- Third shaft of a servo's gear train, running on a fixed 1.2 mm pin whose support rises inside the gear's space.
- Datum: pin axis; z = 0 on the thrust shim that carries the gear; mm.
- Support: 5.4 across, everywhere below the 3.4 shim.
- All mating gears share one axis, 5.65 away.
- Driver: 10 teeth, module 0.2, 20°, shift +0.4, tip 2.52; z −2.35 to −1.2. Reduction at least 4.5.
- Driven wheel: 45 teeth, module 0.2, 25°, shift −0.25, tip 9.3; z 0.85 to 2.05. Reduction at least 4.
- Keep clear of an 8.2 wheel below z −2.35 and a 4.08 pinion from −1.2 to 0.85.
- Room: 10 across; ceiling z 2.25.
- 0.11 N m peak, about 1,800 rpm, greased.
- Teeth under module 0.3 cannot be cut here.
- 10,000 yearly.

The pin's support stands where a normal gear would have its hub, so this gear is a hat. The wheel surrounds the support, a hollow crown rises over it, and the pinion stands on top. All three are moulded as one piece in 42CrMo4 and hardened, since module 0.2 cannot be cut here.

The crown's 5.8 mm bore clears the support by 0.2 mm all round. Its outside is 6.8 mm, which leaves 0.21 mm to the neighbouring 4.08 mm pinion and a wall of 0.5 mm. The roof is 0.7 mm thick and rests on the shim.

The wheel has 46 teeth and is 0.8 mm thick, 0.15 mm below that pinion. The upper pinion has 11 teeth at 25° and is 1.5 mm long, so it covers the driven wheel's whole face. The 1.21 mm pin bore runs 2.2 mm through roof and pinion and is chamfered at both ends.

CAD program (CadQuery, mm):

```python
"""Hat gear. Here z = 0 is the wheel's underside, 2.15 below the brief's datum on the shim."""

import cadquery as cq
from math import acos, cos, degrees, pi, radians, sin, tan

COVER_H, MIDDLE_H, DECK_H = 4.6, 14.1, 0.7
Z_JOINT = COVER_H + MIDDLE_H
Z_DECK = Z_JOINT + DECK_H
EDGE = 0.1


class Gear:
    def __init__(self, module, teeth, shift, tip_d, pressure_angle=20):
        self.module = module
        self.teeth = teeth
        self.shift = shift
        self.tip_d = tip_d
        self.pressure_angle = pressure_angle


BACKLASH = 0.01  # off each gear's teeth
HAT_WHEEL = Gear(0.2, 46, -0.25, 9.5)
HAT_PINION = Gear(0.2, 11, 0.4, 2.72, 25)
END_PLAY, PASSING = 0.05, 0.15  # under the top case; between gears that pass over each other
LOW_WHEEL_T, HAT_WHEEL_T, HIGH_WHEEL_T, OUTPUT_WHEEL_T = 0.6, 0.8, 1.2, 1.9
TIP_CHAMFER = 0.15  # on the tooth ends that slide into mesh
CROWN_D, CROWN_CHAMFER = 6.8, 0.3
CROWN_BORE, CROWN_T = 5.8, 0.7  # the hat is hollow over the pin's support
SHIM_T = 0.1
GEAR_BORE = 1.21
Z_LOW_WHEEL = Z_DECK + SHIM_T
Z_HAT_WHEEL = Z_LOW_WHEEL + LOW_WHEEL_T + END_PLAY + PASSING
Z_HIGH_PINION = Z_HAT_WHEEL + HAT_WHEEL_T + PASSING
Z_HIGH_WHEEL = Z_HIGH_PINION + OUTPUT_WHEEL_T + PASSING
CROWN_H = Z_HIGH_WHEEL - PASSING - Z_HAT_WHEEL
Z_GEAR_TOPS = Z_HIGH_WHEEL + HIGH_WHEEL_T + PASSING
HAT_GEAR_H = Z_GEAR_TOPS - Z_HAT_WHEEL


def polar(r, angle):
    return r * cos(radians(angle)), r * sin(radians(angle))


def toothed_blank(gear, z, height):
    """The round that a gear's teeth stand in, from z up, with its tips chamfered above."""
    return (
        cq.Workplane("XY", origin=(0, 0, z))
        .circle(gear.tip_d / 2)
        .extrude(height)
        .faces(">Z")
        .edges()
        .chamfer(TIP_CHAMFER)
    )


def lead_in(bore, z, size=EDGE):
    """The double cone that chamfers a bore's mouth at height z, from either side."""
    points = [(0, z - size), (bore, z - size), (bore + 2 * size, z), (bore, z + size), (0, z + size)]
    return (
        cq.Workplane("XZ")
        .polyline([(d / 2, h) for d, h in points])
        .close()
        .revolve(360, (0, 0, 0), (0, 1, 0))
    )


def root_d(gear):
    return gear.module * (gear.teeth + 2 * gear.shift - 2.5)


def tooth_gaps(gear, z, height):
    """The gaps between a gear's involute teeth, with rounded roots, from z up. A tooth lies on +x."""
    alpha = radians(gear.pressure_angle)
    pitch_r = gear.module * gear.teeth / 2
    base_r, root_r, outer_r = pitch_r * cos(alpha), root_d(gear) / 2, gear.tip_d / 2 + 0.01
    thickness = gear.module * (pi / 2 + 2 * gear.shift * tan(alpha)) - BACKLASH

    def flank(r, side):
        roll = acos(min(base_r / r, 1))
        half_tooth = thickness / (2 * pitch_r) + tan(alpha) - alpha - tan(roll) + roll
        return polar(r, side * degrees(pi / gear.teeth - half_tooth))

    start_r = max(base_r, root_r + gear.module / 4)
    middle_r = 0.6 * start_r + 0.4 * outer_r
    gap = (
        cq.Workplane("XY")
        .moveTo(*flank(start_r, -1))
        .threePointArc(flank(middle_r, -1), flank(outer_r, -1))
        .lineTo(outer_r + gear.module, 0)
        .lineTo(*flank(outer_r, 1))
        .threePointArc(flank(middle_r, 1), flank(start_r, 1))
        .threePointArc((root_r, 0), flank(start_r, -1))
        .close()
        .extrude(height)
        .val()
    )
    return (
        cq.Workplane("XY", origin=(0, 0, z))
        .polarArray(0, 180 / gear.teeth, 360, gear.teeth)
        .eachpoint(lambda loc: gap.moved(loc), useLocalCoordinates=True)
    )


roof = CROWN_H - CROWN_T
wheel = toothed_blank(HAT_WHEEL, 0, HAT_WHEEL_T).cut(tooth_gaps(HAT_WHEEL, 0, HAT_WHEEL_T))
crown = (
    cq.Workplane("XY")
    .circle(CROWN_D / 2)
    .extrude(CROWN_H)
    .faces(">Z")
    .edges()
    .chamfer(CROWN_CHAMFER)
)
pinion = toothed_blank(HAT_PINION, CROWN_H, HAT_GEAR_H - CROWN_H).cut(
    tooth_gaps(HAT_PINION, CROWN_H, HAT_GEAR_H)
)

gear = (
    wheel.union(crown)
    .union(pinion)
    .cut(cq.Workplane("XY").circle(CROWN_BORE / 2).extrude(roof))
    .cut(cq.Workplane("XY").circle(GEAR_BORE / 2).extrude(HAT_GEAR_H))
)
for z in (roof, HAT_GEAR_H):
    gear = gear.cut(lead_in(GEAR_BORE, z))

result = gear
```
